- Closes the outer end of a crane's boom, for good, while leaving two adjusters behind it reachable.
- The boom is a steel tube 140 high and 120 wide, wall 5, outside corners 7.5 in radius.
- Datum: the centre of the tube's end. The adjusters lie on the upright centreline, 25 mm above and 25 below.
- Each has a bolt with a 22 mm hexagon and a lock nut of 30 across flats. A socket has to pass over the nut, and a pad 18.4 across comes out the same way.
- The bolt heads end 5 beyond the tube's end and should not stand out.
- No load beyond knocks. 300 a year.

Access decides the plate: a 30 mm nut measures 34.6 across its corners, and the socket's wall comes on top. I cut two ports of 45, centred on the adjusters. That leaves a 5 mm bridge between them, which is enough in a plate that carries no load.

It is laser-cut from 5 mm S235, so its outer face comes level with the bolt heads.

The outline is 132 by 112, which is 4 smaller than the tube on every side, with corners of 3.5 to follow the tube's. The plate still overlaps the 5 mm tube wall by 1. The step around it takes a corner fillet weld of 4, which closes the joint and needs no edge preparation on either piece.

CAD program (OpenSCAD, mm):

```openscad
// Nose plate, lying on its inner face: x points up the boom's end and z outward.
// The origin is the centre of the tube's end; BRAKE_Z alone counts from the top of the boom.

$fn = 96;

BOOM = 140;
BOOM_W = 120;
CORNER = 7.5;  // corner radius of the tubes
THIN = 5;
LEDGE = 4;  // a plate leaves this much of a tube's end bare, and a corner fillet fills the step
BRAKE_Z = [-45, -95];
BRAKE_PORT = 45;
w = BOOM;
h = BOOM_W;
eps = 0.01;

module rounded_rectangle(width, height, r) {
    offset(r = r)
        square([width - 2 * r, height - 2 * r], center = true);
}

difference() {
    linear_extrude(THIN)
        rounded_rectangle(w - 2 * LEDGE, h - 2 * LEDGE, CORNER - LEDGE);
    for (z = BRAKE_Z)
        translate([z + BOOM / 2, 0, -eps])
            cylinder(d = BRAKE_PORT, h = THIN + 2 * eps);
}
```
